In a welding torch, the contact tip wears out and is changed often. The tip holder joins it to the water-cooled copper head, passes current to it, and lets the shielding gas out.

Distances are in mm, forward from the head's end face.

- The head has an M10 thread, 17 deep, opened to 10.2 over its first 4. Its end face is 15 across.
- The tip has an M6 thread, 7 long, and stands 38 clear of its seat. Its front must end 2 short of the nozzle's mouth, which is at 58.
- A 4 mm wire liner runs through the middle and ends behind the tip. Gas flows round it.
- The nozzle's bore is 20.5 as far as 14, then narrows evenly to 16 at 34. Nothing but gas fills it from 0 onward.
- Current is 155 A continuous.
- The holder must also unscrew. 500 a year.

The tip's place sets the length: 58 − 2 − 38 = 18 mm from the head's face to the tip's seat. I turn the holder from C360 brass. It cuts clean small threads, conducts well, and does not seize in the copper head as copper would.

The rear is an M10 thread, 13 mm long. A 13 mm body then seats on the head's face, where most of the current and heat cross. Even if all 155 A ran through the thread's core, its 33 mm² would carry 4.7 A/mm².

The 5 mm bore leaves 7 mm² round the liner for gas. Four 2.5 mm cross holes, 4 mm ahead of the face, let it out into the nozzle. Together they have 20 mm², so they do not throttle it. The M6 thread is 9 mm deep, and two flats, 11 mm apart, take a spanner at the front.

CAD program (CadQuery, mm):

```python
"""Tip holder. Z runs forward along its axis; the head's end face is at z = 44."""

import cadquery as cq

LEAD_IN = 0.5

HOLDER_THREAD = 10
HOLDER_LONG = 13
THREAD_END = 44
TIP_SEAT = 62
HOLDER_START = THREAD_END - HOLDER_LONG

# turned outside, both end edges chamfered, and the bore
piece = (
    cq.Workplane("XY", origin=(0, 0, HOLDER_START))
    .circle(HOLDER_THREAD / 2)
    .extrude(HOLDER_LONG)
    .copyWorkplane(cq.Workplane("XY", origin=(0, 0, THREAD_END)))
    .circle(13 / 2)
    .extrude(TIP_SEAT - THREAD_END)
    .faces("<Z or >Z")
    .edges()
    .chamfer(LEAD_IN)
    .copyWorkplane(cq.Workplane("XY", origin=(0, 0, TIP_SEAT)))
    .hole(5)
)

# spanner flats, 11 across
piece = (
    piece.copyWorkplane(cq.Workplane("XY", origin=(0, 0, TIP_SEAT)))
    .rarray(19.5, 1, 2, 1)
    .rect(8.5, 18)
    .cutBlind(-7)
)

# gas holes, two drilled right across
for plane in ("XZ", "YZ"):
    gas_hole = (
        cq.Workplane(plane, origin=(0, 0, THREAD_END + 4))
        .circle(2.5 / 2)
        .extrude(7, both=True)
    )
    piece = piece.cut(gas_hole)

# tip thread
piece = piece.copyWorkplane(cq.Workplane("XY", origin=(0, 0, TIP_SEAT))).circle(6 / 2).cutBlind(-9)

result = piece
```
